Torque of 1.2 N m, in both directions, has to pass from a coupling disc up into the inner ring of a table bearing. Design the piece between them.

Take the ring's lower face as z = 0, on the axis. The ring has a 10 mm bore and four M3 threads right through it on a 16 mm circle. It turns out to 24 mm diameter; what lies beyond is fixed. Screws from above use the top 3.5 mm of the 8 mm threads.

The disc's upper face is at z = -4.5. It is 25 mm across, with a 9 mm bore and a slot 4.95 mm wide and 3.2 mm deep across its diameter. It needs 0.5 mm of free height. A motor shaft of 8 mm comes up through it and ends at z = -1.5, or 1 mm higher on the longest motors, and may run 0.25 mm off centre. No play is allowed. 600 a year.

Only 4.5 mm lies between disc and ring, and the motor shaft wants most of it. I turn the hub from 7075 bar, 23 mm across, so that it touches the turning ring only. A 9.98 mm spigot centres it in the bore.

Underneath I mill a tenon 5 mm wide and 3 mm high, a tight push fit in the slot. Its root is at z = -4, so the disc keeps 0.5 mm of float. A recess of 8.5 mm takes the shaft's end and allows the 0.25 mm offset, with nothing to spare. Its floor is at z = -0.3, which leaves 0.2 mm above the longest shaft.

Two M3 button heads fit in a cross slot 1.8 mm deep, clear of the disc, with 2.2 mm of metal under them. At 0.8 N m each pulls about 1,330 N, and friction on the 8 mm radius carries 3.4 N m.

CAD program (FreeCAD, mm):

```python
"""Hub. z = 0 is the root of its tenon, which runs along x."""

import FreeCAD as App
import Part
from FreeCAD import Vector

LEAD = 0.3  # lead-in of holes and small ends
CLEARANCE = {3: 3.4, 4: 4.5, 5: 5.5, 6: 6.6}
PLATE_T = 8
POST_L = 70
POST_SEAT = 1
PILOT_H = 1.6
SHAFT_D = 8
TABLE_BEARING = (10, 24, 29.5, 52, 8)  # bore, inner land, outer land, outside, width
BEARING_BORE = TABLE_BEARING[0]
RING_M = 3
INNER_CIRCLE = 16
SEAT_DEPTH = 4.5
LAND_D = 23  # the hub bears on the inner ring only
SPIGOT_D, SPIGOT_H = BEARING_BORE - 0.02, 3  # enters the ring's bore from below
SPACER_H = 19
COLLAR_D = 25
COLLAR_L, COLLAR_GAP = 8, 1.4  # the gap is to the motor's pilot
DISC_T = 7
DISC_FLOAT = 0.5
TENON_W, TENON_H = 5, 3
HUB_RECESS_D, HUB_RECESS = SHAFT_D + 0.5, 3.7  # room for the end of the longest shaft
HEAD_SLOT_W = 6.5
HEAD_SLOT = 1.8
HUB_SCREWS = [(0, j * INNER_CIRCLE / 2) for j in (-1, 1)]  # into two of the inner ring's threads, from below
POST_Z = PLATE_T - POST_SEAT
TOP_PLATE_Z = POST_Z + POST_L - POST_SEAT
DECK_Z = TOP_PLATE_Z + PLATE_T
MOTOR_Z = TOP_PLATE_Z - SPACER_H
BEARING_Z = DECK_Z - SEAT_DEPTH
COLLAR_Z = MOTOR_Z + PILOT_H + COLLAR_GAP
DISC_Z = COLLAR_Z + COLLAR_L
HUB_Z = DISC_Z + DISC_T + DISC_FLOAT
HUB_T = BEARING_Z - HUB_Z


def mouths(z, points, d, depth, lead=LEAD):
    """Holes with a lead-in, up into the part from the plane at z."""
    tools = []
    for x, y in points:
        tools.append(Part.makeCylinder(d / 2, depth, Vector(x, y, z)))
        tools.append(Part.makeCone(d / 2 + lead, d / 2, lead, Vector(x, y, z)))
    return tools


def end_edges(part):
    heights = [e.CenterOfMass.z for e in part.Edges]
    low, high = min(heights), max(heights)
    return [e for e, z in zip(part.Edges, heights) if z < low + 1e-6 or z > high - 1e-6]


def beside_tenon():
    """What is milled away on both sides of a tenon that hangs from z = 0, with its lead-in."""
    half = TENON_W / 2
    profile = [(half, 0), (COLLAR_D, 0), (COLLAR_D, -TENON_H), (half - LEAD, -TENON_H), (half, LEAD - TENON_H)]
    waste = []
    for side in (-1, 1):
        points = [Vector(-LAND_D, side * y, z) for y, z in profile]
        face = Part.Face(Part.makePolygon(points + points[:1]))
        waste.append(face.extrude(Vector(2 * LAND_D, 0, 0)))
    return waste


hub = Part.makeCylinder(LAND_D / 2, TENON_H + HUB_T, Vector(0, 0, -TENON_H))
hub = hub.makeChamfer(LEAD, end_edges(hub))

spigot = Part.makeCylinder(SPIGOT_D / 2, HUB_T + SPIGOT_H)
spigot_top = [e for e in spigot.Edges if e.CenterOfMass.z > HUB_T + SPIGOT_H - 1e-6]
spigot = spigot.makeChamfer(LEAD, spigot_top)
hub = hub.fuse(spigot).removeSplitter()

for tool in mouths(-TENON_H, [(0, 0)], HUB_RECESS_D, TENON_H + HUB_RECESS):
    hub = hub.cut(tool)
for waste in beside_tenon():
    hub = hub.cut(waste)
hub = hub.cut(Part.makeBox(HEAD_SLOT_W, COLLAR_D, HEAD_SLOT, Vector(-HEAD_SLOT_W / 2, -COLLAR_D / 2, 0)))
for x, y in HUB_SCREWS:
    hub = hub.cut(Part.makeCylinder(CLEARANCE[RING_M] / 2, TENON_H + HUB_T + SPIGOT_H, Vector(x, y, -TENON_H)))

result = hub.removeSplitter()
Part.show(result)
```
